This housing carries the left end of a tilting frame and the motor that turns it; 12 a year.

Datum: the axis and the bearing pair's motor-side face; + away from the frame.

- Bearings: two of 100 x 150 x 24, from -58 to 0. They must slide 1 mm each way. Retaining ring: six M6 on 170.
- Shaft neck: 160 across, ends at -68. Keep dust out there.
- Stator: 250 across, from 27 to 77. End plate at 87, eight M6 on a 266 circle.
- Column top: 156 x 330, 368 below the axis, middle at +2; a 3 mm shim, ground to fit, brings the foot to 365. Eight M12 from above: six at ±149 across, 47 apart along the axis; two at ±55 across, 61 outboard of the middle.
- Cables: in through a 56 x 130 slot at -10, out at the motor side.
- Lock bracket, upper rear: four M8 (40 x 48), 4 kN at 212 from the axis. Its switch's cable comes out beside it, through an M12 x 1.5 gland.
- End cover: at 87, eight M3: four at ±159.5 across and ±60 up, four at ±60 across and ±159.5 up.

Weight 3.6 kN, motor 200 N m.

Stiffness, seats in line and a hollow for cables point to a casting. Twelve a year suits a sand mould, and iron is stiff, damps well and grows like the steel bearings. It is stress relieved before milling.

All bores are cut on one axis. The 150 seat is relieved 1 mm behind the bearings, which gives their travel toward the frame; the retaining face at +1 gives it the other way. The neck turns in a 162 bore, a labyrinth with 1 mm all round. The stator's bore also centres the end plate.

The body is 330 wide, as the column. Pockets 34 deep above a 22 mm foot let the M12 screws in from three sides. A cored chamber leads cables from the slot to two 32 mm holes.

A 45 degree slope at the rear carries the lock bracket on four M8 threads. Its 4 kN x 212 mm = 850 N m, across screws 298 apart, is 2.8 kN on a row of three.

CAD program (CadQuery, mm):

```python
"""Left head."""

import math
import cadquery as cq

COLUMN_X, COLUMN_T, COLUMN_W, COLUMN_TOP = 705, 156, 330, 972
SHIM_T = 3
CABLE_WAY = (56, 130, 20)  # slot through column top, shim and head foot: width, length, corner
BEARING_OD = 150
BEARING_B = 24
OUTER_SHOULDER_D = 138
FLOAT = 1  # of the left bearing pair, each way, for the frame's growth and the uprights' spacing
LABYRINTH_D = 162
LIP_T = 8
LABYRINTH_H = 10
CLAMP_SPIGOT = 1
CLAMP_PCD = 170
HUB_SEAT = 27
END_TURNS = 10
STATOR_RIM = 4
STATOR_SEAT = HUB_SEAT - 1  # the stator slides in its seat and is screwed to the end plate, clear of this shoulder
GLAND_THREAD = 12
GLAND_PITCH = 1.5
GLAND_STUB = 8


class Drive:
    """Sizes of a joint's motor, bearings and end plate; PITCH below is the joint in this head."""

    def __init__(self, stator_d, stack, spread, plate_pcd):
        self.stator_d = stator_d
        self.plate_pcd = plate_pcd
        self.stack_end = HUB_SEAT + stack
        self.face = self.stack_end + END_TURNS
        self.shoulder = -2 * BEARING_B - spread  # spread: between the two bearings
        self.mouth = self.shoulder - LIP_T - LABYRINTH_H
        self.room_d = stator_d - 2 * STATOR_RIM


PITCH = Drive(stator_d=250, stack=50, spread=10, plate_pcd=266)
AXIS_Z, HEAD_CORNER, HEAD_PAD_CORNER = 1340, 68, 134
HEAD_DROP = AXIS_Z - COLUMN_TOP - SHIM_T
HEAD_IN, HEAD_OUT = PITCH.mouth, PITCH.mouth + COLUMN_T
HEAD_MID = (HEAD_IN + HEAD_OUT) / 2
JOINT_X = COLUMN_X - HEAD_MID
HEAD_SOLE, POCKET_R, POCKET_DEPTH = 22, 8.5, 34
SIDE_POCKET, OUTER_POCKET = (129, 168), (220, 130)
HEAD_SCREW_PITCH, HEAD_SCREW_Y, OUTER_SCREW_Y, HEAD_SCREW_INSET = 47, 149, 55, 17
HEAD_WALL, HEAD_HUB_D, CHAMBER_W, CHAMBER_ARC, CHAMBER_HORN = 18, 196, 224, 140, -68  # cored hollows
HEAD_CABLE, HEAD_CABLE_D = (95, -126), 32  # a plug passes beside the other cable
TOOLING_HOLE, TOOLING_HOLE_D = (86, -91), 12
COVER_SCREW_R, COVER_SCREW_Y = 159.5, 60
STOW_SCREWS = 40
STOW_GAP = 3
PITCH_STOW = (48, 96)
STOW_UPHILL, STOW_GLAND = 38, (50, 77)  # the pitch bracket from the middle of the left head's rear slope; the gland in the bracket's coordinates
STOW_BLOCK = (26, 108, 46)
STOW_SEAT_X = 547
COARSE = {3: 0.5, 4: 0.7, 5: 0.8, 6: 1, 8: 1.25, 10: 1.5, 12: 1.75, 16: 2, 20: 2.5}
CLEAR = {3: 3.4, 4: 4.5, 5: 5.5, 6: 6.6, 8: 9, 10: 11, 12: 13.5, 16: 17.5}
LEAD_IN = 0.5


class Holes:
    """Like holes in a face whose z points out of the metal. Threads are drawn at the major diameter."""

    def __init__(self, face, spots, d, depth, kind="drilled", through=False, sink=0, fine=0):
        self.face = face
        self.spots = spots
        self.d = d
        self.depth = depth
        self.through = through
        self.sink = sink  # countersink's diameter
        self.core, self.drilled = d, depth
        if kind == "tapped":
            pitch = fine or COARSE[d]  # fine: pitch of a fine thread
            self.core = round(d - pitch + 0.01, 1)
            if not through:
                self.drilled = depth + 2.5 * pitch
        self.point = self.core / 2 / math.tan(math.radians(59))


def revolved(points):
    """Turns a half section, given as (radius, z), about the z axis."""
    return cq.Workplane("XZ").polyline(points).close().revolve(360, (0, 0, 0), (0, 1, 0))


def hole_shape(h):
    r = h.d / 2
    top = [(h.sink / 2, 0), (r, r - h.sink / 2)] if h.sink else [(r, 0)]
    pilot = [(h.core / 2, -h.depth), (h.core / 2, -h.drilled)] if h.drilled > h.depth else []
    end = [(0, -h.depth)] if h.through else [*pilot, (0, -h.drilled - h.point)]
    return revolved([(0, 0), *top, (r, -h.depth), *end]).val()


def drill(body, *groups):
    """Cuts these holes in the body."""
    for h in groups:
        shape = hole_shape(h)
        body = body.cut(cq.Workplane(h.face).pushPoints(h.spots).eachpoint(lambda at: shape.moved(at), True))
    return body


def rounded(length, width, corner, x=0, y=0):
    return cq.Sketch().push([(x, y)]).rect(length, width).reset().vertices().fillet(corner)


def polar(r, angle):
    return r * math.cos(math.radians(angle)), r * math.sin(math.radians(angle))


def ring(pcd, count, start=0):
    return [polar(pcd / 2, start + 360 * k / count) for k in range(count)]


def corners(length, width, x=0, y=0):
    return [(x + i * length / 2, y + j * width / 2) for i, j in ((-1, -1), (1, -1), (1, 1), (-1, 1))]


def top(z):
    return cq.Plane((0, 0, z), (1, 0, 0), (0, 0, 1))


def under(z):
    """A face that looks down; its x is the piece's x, its y the piece's -y."""
    return cq.Plane((0, 0, z), (1, 0, 0), (0, 0, -1))


def flipped(spots):
    return [(x, -y) for x, y in spots]


def clearance(face, spots, screw, depth, **more):
    return Holes(face, spots, CLEAR[screw], depth, through=True, **more)


SIDE_SCREWS = [(k * HEAD_SCREW_PITCH, s * HEAD_SCREW_Y) for s in (-1, 1) for k in (-1, 0, 1)]
HEAD_SCREWS = SIDE_SCREWS + [(COLUMN_T / 2 - HEAD_SCREW_INSET, s * OUTER_SCREW_Y) for s in (-1, 1)]
CABLE_WAY_X = -12
HALF = COLUMN_W / 2
POCKET_FLOOR = HEAD_SOLE - HEAD_DROP
HEAD_FOOT = cq.Plane((0, -HEAD_DROP, HEAD_MID), (0, 0, 1), (0, -1, 0))
CLAMP_SCREWS = ring(CLAMP_PCD, 6)
COVER_SCREWS = [p for a, b in corners(2 * COVER_SCREW_R, 2 * COVER_SCREW_Y) for p in ((a, b), (b, a))]
SLOPE_OUT, SLOPE_UP = cq.Vector(*polar(1, 135)), cq.Vector(*polar(1, 45))  # of the left head's rear slope
STOW_NOSE_Z = STOW_SEAT_X + STOW_BLOCK[2] + STOW_GAP - JOINT_X
STOW_SLOPE = cq.Plane(
    SLOPE_OUT * ((HALF + HEAD_CORNER) / math.sqrt(2)) + SLOPE_UP * STOW_UPHILL + cq.Vector(0, 0, STOW_NOSE_Z),
    SLOPE_UP * -1, SLOPE_OUT)


def stow_screws(rows):
    return [(s * STOW_SCREWS / 2, y) for y in rows for s in (-1, 1)]


def gland_hole(face, spot, depth, through=True):
    return Holes(face, [spot], GLAND_THREAD, depth, "tapped", through, fine=GLAND_PITCH)


def plate_screws(drive):
    return ring(drive.plate_pcd, 8, 22.5)


HEAD_CABLE_HOLES = Holes(top(PITCH.face), [(s * HEAD_CABLE[0], HEAD_CABLE[1]) for s in (-1, 1)], HEAD_CABLE_D, PITCH.face - HEAD_OUT + POCKET_DEPTH + 20, through=True, sink=HEAD_CABLE_D + 2 * LEAD_IN)
HEAD_HOLES = [
    Holes(top(CLAMP_SPIGOT), CLAMP_SCREWS, 6, 11, "tapped"),
    Holes(top(PITCH.face), plate_screws(PITCH), 6, 14, "tapped"),
    Holes(top(PITCH.face), COVER_SCREWS, 3, 7, "tapped"),
    Holes(under(HEAD_IN), flipped([TOOLING_HOLE]), TOOLING_HOLE_D, 10),
    clearance(HEAD_FOOT, flipped(HEAD_SCREWS), 12, HEAD_SOLE)]
LEFT_HEAD_HOLES = [Holes(STOW_SLOPE, stow_screws(PITCH_STOW), 8, 16, "tapped"), gland_hole(STOW_SLOPE, STOW_GLAND, GLAND_STUB + 3, False),
                   Holes(STOW_SLOPE, [STOW_GLAND], 8, 48, through=True)]
HEAD_SEATS = [HEAD_IN, LABYRINTH_D, HEAD_IN + LABYRINTH_H, OUTER_SHOULDER_D, PITCH.shoulder, BEARING_OD, CLAMP_SPIGOT, HEAD_HUB_D + 8, STATOR_SEAT, PITCH.stator_d, PITCH.face]


def octagon(half, corner, low_corner):
    return [(low_corner, -half), (half, -low_corner), (half, corner), (corner, half), (-corner, half), (-half, corner), (-half, -low_corner), (-low_corner, -half)]


def head_outline():
    return [(HALF, -HEAD_DROP), (HALF, HEAD_CORNER), (HEAD_CORNER, HALF), (-HEAD_CORNER, HALF), (-HALF, HEAD_CORNER), (-HALF, -HEAD_DROP)]


def head_hollow():
    """What the core leaves: the winding room with a ring groove round the bearing boss, and the cable chamber with its way through the foot."""
    start, end = HEAD_IN + HEAD_WALL, HEAD_OUT - POCKET_DEPTH - 14
    low = (
        cq.Sketch()
        .push([(0, (POCKET_FLOOR + CHAMBER_HORN) / 2)])
        .rect(CHAMBER_W, CHAMBER_HORN - POCKET_FLOOR)
        .reset()
        .circle(CHAMBER_ARC, mode="s")
        .reset()
        .vertices()
        .fillet(7)
    )
    chamber = cq.Workplane(top(start)).placeSketch(low).extrude(end - start).faces("|Z").edges().fillet(5)
    high = (
        cq.Sketch()
        .push([(0, CHAMBER_HORN - CHAMBER_ARC / 2)])
        .rect(CHAMBER_W - 4, CHAMBER_ARC)
        .reset()
        .circle(HEAD_HUB_D / 2 + 6, mode="s")
        .reset()
        .vertices()
        .fillet(8)
    )
    horns = cq.Workplane(top(start + 1)).placeSketch(high).extrude(40).faces("|Z").edges().fillet(6)
    inner, outer = HEAD_HUB_D / 2, PITCH.room_d / 2
    groove = (
        cq.Sketch()
        .polygon([(inner, start + 2), (outer, start + 2), (outer, HUB_SEAT), (inner, HUB_SEAT), (inner, start + 2)])
        .vertices("<Y")
        .fillet(8)
    )
    cable_way = cq.Workplane(HEAD_FOOT).placeSketch(rounded(*CABLE_WAY, x=CABLE_WAY_X)).extrude(-(HEAD_DROP + POCKET_FLOOR + 12))
    return (
        cq.Workplane("XZ")
        .placeSketch(groove)
        .revolve(360, (0, 0, 0), (0, 1, 0))
        .union(chamber)
        .union(horns)
        .union(cable_way)
    )


def head_body():
    head = cq.Workplane(top(HEAD_IN)).polyline(head_outline()).close().extrude(COLUMN_T)
    pad = (  # seat of the end cover
        cq.Workplane(top(HEAD_OUT))
        .polyline(octagon(HALF, HEAD_CORNER, HEAD_PAD_CORNER))
        .close()
        .extrude(PITCH.face - HEAD_OUT)
    )
    head = head.union(pad)
    for side in (-1, 1):  # screw pockets
        wall = cq.Plane((side * HALF, POCKET_FLOOR + SIDE_POCKET[1] / 2, HEAD_MID), (0, 0, 1), (side, 0, 0))
        head = head.cut(cq.Workplane(wall).placeSketch(rounded(*SIDE_POCKET, POCKET_R)).extrude(-POCKET_DEPTH))
    outer_pocket = rounded(*OUTER_POCKET, POCKET_R, y=POCKET_FLOOR + OUTER_POCKET[1] / 2)
    head = head.cut(cq.Workplane(top(HEAD_OUT)).placeSketch(outer_pocket).extrude(-POCKET_DEPTH))
    head = head.cut(revolved(head_bore())).cut(head_hollow())
    return drill(head, HEAD_CABLE_HOLES, *HEAD_HOLES)


def head_bore():
    """Labyrinth, bearing seat and stator seat, with their lead-ins."""
    r = [d / 2 for d in HEAD_SEATS[1::2]]
    z, c = HEAD_SEATS[::2], LEAD_IN
    return [(0, z[0]), (r[0] + c, z[0]), (r[0], z[0] + c), (r[0], z[1]), (r[1], z[1]), (r[1], z[2]), (r[2], z[2]), (r[2], z[3] - c), (r[2] + c, z[3]),
            (r[3], z[3]), (r[3], z[4]), (r[4], z[4]), (r[4], z[5] - c), (r[4] + c, z[5]), (0, z[5])]


head = head_body().cut(cq.Workplane(top(PITCH.shoulder)).circle(BEARING_OD / 2).extrude(-FLOAT))

result = drill(head, *LEFT_HEAD_HOLES)
```
